Inside the screwed plastic cup round a wafer cleaner's 50 W drying lamp, a part is needed that backs the quartz window against its O-ring, so that the lamp bears nothing, and throws stray light back from the cup's wall. From the inner face of the window, which is 55 in diameter, the flat end of the lamp's mount stands 40 away once the cup is screwed home, and it offers a ring face from 40 to 58 in diameter; the cup's bore is 55.4, the lamp's rim is 50 wide and lies 1 to 3 from the window, and the O-ring, of 3 cord, must be squeezed to 2.4. The space is dry and hot, and 40 are made a year.

This part is a strut and a mirror at once. Aluminium 6061, bored bright, reflects the lamp's light, and unlike a plastic tube it doesn't creep when it is pressed hot for years.

Its length of 40 fills the distance from mount to window, and so sets the O-ring's squeeze of 3 - 2.4 = 0.6. A tube 0.1 short would lose a sixth of that, so both ends are faced to length.

The outside is 55, which slides into the cup with 0.2 a side and backs the window right to its rim. The bore of 52 passes the lamp's rim with 1 all round, so no force reaches the glass reflector. The wall of 1.5 that remains has a section of 252 mm²; even 500 N from the seal would be only 2 MPa. A plain sleeve like this is turned from tube and parted off.

The part in FreeCAD (millimetres):

```python
"""Lamp shield. Backs the window, so that the lamp bears nothing, and throws stray light back from the housing."""

import FreeCAD as App
import Part
from FreeCAD import Vector

LAMP_SHIELD = (52, 55, 40)


def ring(inside, outside, height):
    part = Part.makeCylinder(outside / 2, height)
    if inside:
        part = part.cut(Part.makeCylinder(inside / 2, height))
    return part


result = ring(*LAMP_SHIELD)
Part.show(result)
```
